This tube is the core of a drone's arm. Measure everything from its root end.

- A sleeve of 27.2 mm bore is bonded over it from 0 to 126 mm.
- The arm's outer tube, with the same bore, is bonded over its far end from 282 mm on, and needs at least 75 mm of overlap.
- A 4 mm dowel enters from below at 11.2 mm and fixes the arm's position.
- An upright 8 mm bush crosses both tubes at 324 mm.

Two 4.2 mm leads and one of 2.4 mm run inside and must pass beside the bush. At full thrust the tube carries 27 N m at 282 mm, with 440 N of compression. Mass counts, since it flies. Rain and vibration are normal. Yearly need: 180.

The bore of its neighbours fixes the outside at 27 mm, with 0.1 mm of epoxy all round. That leaves the wall to choose.

With 1 mm the section modulus is 512 mm³. Bending gives 27,000 / 512 = 53 MPa and compression adds 440 / 82 = 5 MPa, far below 6061-T6's yield of 240. The 25 mm bore leaves 8.5 mm at each side of the bush, enough for a 4.2 mm lead.

I saw the tube to 364 mm, which gives 82 mm of bond at the outer end. Both ends get a 0.4 mm outside chamfer on the lathe, so that they enter the glued bores without scraping them dry.

A jig drills both cross holes through both walls: 4.5 mm for the dowel and 8.1 mm for the bush. The bush can then line up the two tubes while the glue sets. Anodising protects the tube.

The part in CadQuery (millimetres):

```python
"""Inner tube. Root sleeve and outer tube are bonded over it with epoxy, 0.1 thick, which leaves the arm no play."""

import math
import cadquery as cq

CLEAR = {3: 3.4, 4: 4.5, 5: 5.5}
CLAMP_R = (86, 146)
PEG_X = 2
DIHEDRAL = 5
RISE = math.tan(math.radians(DIHEDRAL))
INNER_D = 27
INNER_WALL = 1
ROOT_S = 76
BOLT_S = 400
INNER_END_S = 440
PEG_S = (CLAMP_R[0] + PEG_X) / math.cos(math.radians(DIHEDRAL)) - RISE * INNER_D / 2  # the inner clamp's dowel pegs the root here
TUBE_EDGE = 0.4  # lead-in
CROSS_HOLE = 8.1


def round_tube(d, wall, length, holes=()):
    """Along x from 0. holes: (x, diameter), through both walls."""
    tube = cq.Workplane("YZ").circle(d / 2).circle(d / 2 - wall).extrude(length)
    for x, hole in holes:
        tube = tube.cut(cq.Workplane("XY").center(x, 0).circle(hole / 2).extrude(d, both=True))
    return tube


INNER_TUBE = dict(d=INNER_D, wall=INNER_WALL, length=INNER_END_S - ROOT_S, holes=[(PEG_S - ROOT_S, CLEAR[4]), (BOLT_S - ROOT_S, CROSS_HOLE)])

result = (
    round_tube(**INNER_TUBE)
    .faces("<X or >X")
    .edges(cq.selectors.RadiusNthSelector(-1))
    .chamfer(TUBE_EDGE)
)
```
